This nut lifts a desk's top: a spindle turns in it, and the nut rises with a square steel tube standing on it. Heights are from the tube's lower end.

- Tube: 33 mm square outside, 30 inside, inner corner radius 1.5. It must keep the nut from turning.
- Two M3 screws in the tube's front and back walls, 8 mm up, end 12.5 mm from the axis. They only keep the nut from dropping out.
- Spindle: Tr 22 x 9 P3, left-hand.
- End stops: a 27 mm round face meets the nut 10 mm below the tube's end, and a rim on the spindle meets it 17 mm above.
- On the way down the nut enters another tube, 35 mm wide and 65 mm from front to back inside, and must find its mouth.
- Worst load 1,750 N down and 8 N m; greased, ten moves a day.
- 20,000 a year.

The two stops fix the length at 27 mm. Acetal runs well on greased steel, and moulding gives the outer shape in one shot; only the thread is tapped. A plain mouth takes the first 4.5 mm, clear of the spindle's thread run-out. The remaining 22.5 mm gives 7.5 pitches: 1,750 N on 724 mm2 of flank is 2.4 MPa.

The tube stands on a 34 mm square flange, at about 10 MPa. Above it the body fits the tube with 0.2 mm to spare on each side. It is a 27 mm barrel with ribs to the square's sides and corners, not a solid block, so that the walls stay even and don't sink. The ribs take the torque.

Below the flange a ribbed nose narrows from 34 mm to about 27, and steers the nut into the lower tube.

The front and back ribs are 6 mm wide and hold 3.4 mm pockets for the screw tips. These end 12 mm from the axis, 0.75 mm outside the nut's thread, which is 22.5 mm across its roots.

The model, in CadQuery:

```python
"""Fixed nut. The square load tube keeps it from turning, and the tips of two screws from falling out.

z = 0 is the nut's lower end, 10 mm below the tube's lower end.
"""

import cadquery as cq

CLEAR = {3: 3.4, 4: 4.5, 6: 6.6}  # clearance holes
DRAFT = 1
TUBE_WALL, TUBE_R = 1.5, 3  # precision tube, its inner seam scarfed flush
PITCH = 3
HOLLOW_D = 22
RUN_OUT = 1.5 * PITCH
NUT_L = 27
SOCKET_D = 27
MOUTH_PLAY = 0.5
NUT_SCREW_Z = 18
POCKET_FLOOR = 12
STAR_RIB = 3
LOAD_W, GUIDE_W, NUT_NOSE, NUT_FLANGE = 33, 34, 7, 10
PLAY = 0.2


def rounded_square(width, r):
    return cq.Sketch().rect(width, width).vertices().fillet(r)


def nut_ribs(width, pad):
    section = cq.Sketch().circle(SOCKET_D / 2)
    for angle in (0, 45, 135):
        section = section.rect(2 * width, STAR_RIB, angle=angle)
    section = section.rect(pad, width)
    return section.face(rounded_square(width, TUBE_R - TUBE_WALL), mode="i").clean()


# The nose is drafted downward from the flange
nose_top = cq.Workplane("YX", origin=(0, 0, NUT_NOSE))
nut = nose_top.circle(SOCKET_D / 2).extrude(NUT_NOSE, taper=DRAFT / 2)
rib = (
    cq.Workplane("YX", origin=(0, 0, NUT_NOSE))
    .rect(2 * GUIDE_W, STAR_RIB)
    .extrude(NUT_NOSE, taper=DRAFT / 2)
)
for angle in (0, 45, 90, 135):
    nut = nut.union(rib.rotate((0, 0, 0), (0, 0, 1), angle))

flange = rounded_square(GUIDE_W, 4)
funnel = (
    cq.Workplane("XY")
    .placeSketch(
        rounded_square(SOCKET_D + PLAY, 10),
        flange.moved(cq.Location(cq.Vector(0, 0, NUT_NOSE))),
    )
    .loft()
)
nut = nut.intersect(funnel)  # the nose finds the lower tube's mouth on the way down

nut = nut.union(
    cq.Workplane("XY", origin=(0, 0, NUT_NOSE))
    .placeSketch(flange)
    .extrude(NUT_FLANGE - NUT_NOSE, taper=DRAFT)
)
nut = nut.union(
    cq.Workplane("XY", origin=(0, 0, NUT_FLANGE))
    .placeSketch(nut_ribs(LOAD_W - 2 * (TUBE_WALL + PLAY), 2 * STAR_RIB))
    .extrude(NUT_L - NUT_FLANGE, taper=DRAFT / 2)
)

# Hollow and its drafted mouth
nut = nut.cut(cq.Workplane("XY").circle(HOLLOW_D / 2).extrude(NUT_L))
nut = nut.cut(
    cq.Workplane("XY").circle((HOLLOW_D + MOUTH_PLAY) / 2).extrude(RUN_OUT, taper=DRAFT)
)

# Screw pockets, front and back
for plane in ("XZ", "ZX"):
    nut = nut.cut(
        cq.Workplane(plane, origin=(0, 0, NUT_SCREW_Z))
        .workplane(offset=POCKET_FLOOR)
        .circle(CLEAR[3] / 2)
        .extrude(LOAD_W)
    )

result = nut
```
